A drone's camera tilts in a cradle. A motor carries one side; on the other, this stub joins the cradle to a ball bearing in the fixed frame. Distances run outward from the cradle's outer face, along the tilt axis.

- The cradle's side is 2 mm sheet with an M3 thread on the axis.
- The bearing has a 5 mm bore. Its inner ring runs from 0.5 to 4.5 mm and is 6.6 mm across; whatever lies outside that diameter stands still.
- The stub must keep the bearing's inner ring from moving outward.
- Radial load: 4.4 N at full thrust.
- Motion: slow, within 66°.
- Quantity: 250 a year.

The stub turns with the cradle, so it must be clamped to the sheet and touch only the inner ring. I make it a headed sleeve: an M3 screw through its 3.1 mm bore pulls it against the cradle.

The body is 5 mm across and 4.5 mm long, so the head's underside meets the ring's outer face exactly. The head is 6.4 mm across, just under the ring's 6.6 mm, and cannot rub on the part that stands still. It is 1.5 mm thick. A 0.3 mm chamfer leads the plain end into the bearing.

The wall is 0.95 mm. With 4.4 N acting 2.5 mm from the cradle, bending is about 1 MPa, so strength decides nothing. Stainless 303 turns cleanly and does not rust, and the whole pin is turned and drilled in one chucking.

The model, in build123d:

```python
"""Idler pin."""

from build123d import *

EDGE = 0.3
SHEET_T = 2
CHEEK_Y = 30
TILT_MOTOR_LENGTH = 13
YOKE_Y = (-CHEEK_Y - SHEET_T - TILT_MOTOR_LENGTH, 33.5)
IDLER = (5, 10, 4)
IDLER_HEAD = (6.4, 1.5)
IDLER_BORE = 3.1
CUT = Mode.SUBTRACT


def rounds(d, span, at=((0, 0),), axis="z", mode=Mode.ADD):
    """Cylinders along an axis over a span, at points given by their other two coordinates."""
    low, high = sorted(span)
    k = "xyz".index(axis)
    add([Solid.make_cylinder(d / 2, high - low, Plane(origin=(*p[:k], low, *p[k:]), z_dir=tuple(float(i == k) for i in range(3)))) for p in map(tuple, at)], mode=mode)


def holes(d, span, at=((0, 0),), axis="z"):
    rounds(d, span, at, axis, CUT)


def turned(outline, mode=Mode.ADD):
    """An outline of radius and height, revolved about z."""
    add(Solid.revolve(Face(Wire.make_polygon([(r, 0, z) for r, z in outline])), 360, Axis.Z), mode=mode)


IDLER_LENGTH = YOKE_Y[1] + SHEET_T + 1 - CHEEK_Y - SHEET_T

with BuildPart() as pin:
    r, head, top = IDLER[0] / 2, IDLER_HEAD[0] / 2, IDLER_LENGTH + IDLER_HEAD[1]
    turned([(0, 0), (r - EDGE, 0), (r, EDGE), (r, IDLER_LENGTH), (head, IDLER_LENGTH), (head, top), (0, top)])
    holes(IDLER_BORE, (0, top))

result = pin.part
```
